A work support slides on two covered rails. We need the piece that joins its base to the guide blocks without opening the cover. There is one on each rail, 40 a year.

Datum: the blocks' top, on the rail's centreline. Two blocks, 48 mm wide, sit 52 mm either side of the middle, each with four M6 on 35 × 35 mm. The fixed cover is 75 mm wide and 2 mm thick; its top is at +18 and its side lips end at -10. The deck is at -44. The support's base rests at +24 and is screwed down with M6 at ±30 and ±70 mm along, 49 mm off centre, only on the side away from the other rail.

On one side an M8 screw must reach the rail at -23. Its holder takes two M6 at ±35 mm, at the same height. Each rail carries up to 2.8 kN, half of the 5 kN load and of the support's own weight. Dust and spatter fall all round.

To get past the cover, the section dips. A 7 mm web lies on the blocks, walls run down beside them, a shelf passes under the lips, and two ears rise outside to +24. It clears the cover by 4 mm below the lips and 4.5 mm at the sides.

It is milled from a 6061 block in three set-ups and anodised. The part is 192 mm long and 112 wide. Bent steel could follow this path, but its ear tops would still need milling to seat the base.

The thin place is the 6.5 mm wall beside the blocks. Half of 2.8 kN acts 21 mm out from it and bends it to about 22 MPa.

The ears have M6 threads 15 mm deep. The inner ear only bears the base, and its four threads stay empty. One side has a 9 mm hole for the clamp screw and two M6 threads for its holder. The second yoke is the same piece turned round.

The model, in CadQuery:

```python
"""Support yoke."""

import math
import cadquery as cq


def grid(us, vs):
    return [(u, v) for u in us for v in vs]


def square(du, dv, u=0, v=0):
    return grid((u - du / 2, u + du / 2), (v - dv / 2, v + dv / 2))


def shift(points, du=0, dv=0):
    return [(u + du, v + dv) for u, v in points]


PITCH = {3: 0.5, 4: 0.7, 5: 0.8, 6: 1, 8: 1.25, 10: 1.5, 12: 1.75, 16: 2}
CLEAR = {3: 3.4, 4: 4.5, 5: 5.5, 6: 6.6, 8: 9, 10: 11, 12: 13.5, 16: 17.5}
BLOCK = {25: (84, 48, 36, square(35, 35), 6), 20: (77, 44, 30, square(36, 32), 6), 15: (58.8, 32, 16, square(25, 25), 4)}  # HGL25CA, HGH20CA, MGN15H
DECK = 250
RAIL_PAD_T = 8
RAIL_Z = DECK + RAIL_PAD_T
YOKE_W, YOKE_Z, YOKE_TOP, YOKE_EAR, YOKE_HAT, YOKE_FLOOR, YOKE_WEB = 112, 262, 318, 14, 62, 280, 7
YOKE_SCREW_Y, YOKE_GAP = (YOKE_W - YOKE_EAR) / 2, BLOCK[25][1] + 1
SUPPORT_L = 192
SUPPORT_BLOCKS, SUPPORT_YOKE_SCREWS = (-52, 52), (-70, -30, 30, 70)
CLAMP_Z = 271
CLAMP_HOLES = [(-35, 0), (35, 0)]


def blind_tap(face, points, d, depth):
    """A thread of that depth; its tap drill goes three pitches further and ends in its point."""
    core, end = round(d - PITCH[d] + 0.01, 1), depth + 3 * PITCH[d]
    tip = end + core / 2 / math.tan(math.radians(59))
    tool = (
        cq.Workplane("XZ")
        .polyline([(0, 0), (d / 2, 0), (d / 2, -depth), (core / 2, -depth), (core / 2, -end), (0, -tip)])
        .close()
        .revolve(360, (0, 0, 0), (0, 1, 0))
        .solids()
        .val()
    )
    return face.pushPoints(points).eachpoint(lambda loc: tool.moved(loc), True)


def around(pattern, centres):
    return [p for u, v in centres for p in shift(pattern, u, v)]


YOKE_SEAT = RAIL_Z + BLOCK[25][2]

bottom, floor, top, inside = YOKE_Z - YOKE_SEAT, YOKE_FLOOR - YOKE_SEAT, YOKE_TOP - YOKE_SEAT, YOKE_GAP / 2
half = [(inside, 0), (inside, bottom), (YOKE_W / 2, bottom), (YOKE_W / 2, top), (YOKE_W / 2 - YOKE_EAR, top), (YOKE_W / 2 - YOKE_EAR, floor), (YOKE_HAT / 2, floor), (YOKE_HAT / 2, YOKE_WEB)]

top_face = cq.Workplane("XY", origin=(0, 0, top))
clamp_face = cq.Workplane("XZ", origin=(0, -YOKE_W / 2, CLAMP_Z - YOKE_SEAT))

block_holes = (
    cq.Workplane("XY")
    .pushPoints(around(BLOCK[25][3], grid(SUPPORT_BLOCKS, (0,))))
    .circle(CLEAR[6] / 2)
    .extrude(YOKE_WEB)
)
clamp_hole = clamp_face.circle(CLEAR[8] / 2).extrude(-(YOKE_W / 2 - inside))

result = (
    cq.Workplane("YZ")
    .polyline(half + [(-y, z) for y, z in half[::-1]])
    .close()
    .extrude(SUPPORT_L / 2, both=True)
    .cut(block_holes)
    .cut(blind_tap(top_face, grid(SUPPORT_YOKE_SCREWS, (-YOKE_SCREW_Y, YOKE_SCREW_Y)), 6, 15))
    .cut(clamp_hole)
    .cut(blind_tap(clamp_face, CLAMP_HOLES, 6, 14))
)
```
